Cooling air for a cabinet has to cross a gap between the machine's removable rear cover and the bed's rear wall without drawing dust from the space between. Three such passages are needed in each machine, 575 mm apart.

Datum: the cover's inner face, on the fan's axis. The fan sits on this face and is 120 mm square and 38 mm deep. The wall's face is 160 mm away and has a 180 mm air hole on the same axis. A foam ring is glued round this hole, 184 mm inside and 212 mm outside, 6 mm thick when free. It seals when squeezed by about a third.

The part stays on the cover when that is taken off. The cover can be set 2 mm sideways and in height, and the seal must still hold. Total: 900 a year.

The fan must fit inside and the free rim must land on the foam, whichever way the cover is set. The fan measures 170 mm across its corners at most, and the foam reaches from 184 to 212 mm. A round duct of 200 mm outside and 196 mm inside suits both.

Its rim then has 6 mm of foam on either side, more than the 2 mm of adjustment. It is 156 mm long, which leaves 4 mm to the wall and squeezes the 6 mm foam by a third.

I cut a strip of 2 mm S235 by laser, roll it, weld the seam and weld one end to the cover. The duct carries no load beyond the foam's pressure. It needs no flange or screws, and it parts from the wall as soon as the cover is pulled off. It is powder coated with the cover.

CAD program (build123d, mm):

```python
"""Fan duct."""

from functools import cache
from build123d import *

SHEET = 2
FAN_DUCT = 200
DUCT_SEAL = (6, 4)
REAR_WALL_Y = 162
STANDS = (Align.CENTER, Align.CENTER, Align.MIN)


def rod(d, z0, z1, points=((0, 0),), mode=Mode.ADD):
    with Locations(*[(x, y, z0) for x, y in points]):
        Cylinder(d / 2, z1 - z0, align=STANDS, mode=mode)


@cache
def make_fan_duct():
    return ring(FAN_DUCT - 2 * SHEET, FAN_DUCT, REAR_WALL_Y - DUCT_SEAL[1] - SHEET)


def ring(inside, outside, wide):
    with BuildPart() as part:
        rod(outside, 0, wide)
        Hole(inside / 2)
    return part.part


result = make_fan_duct()
```
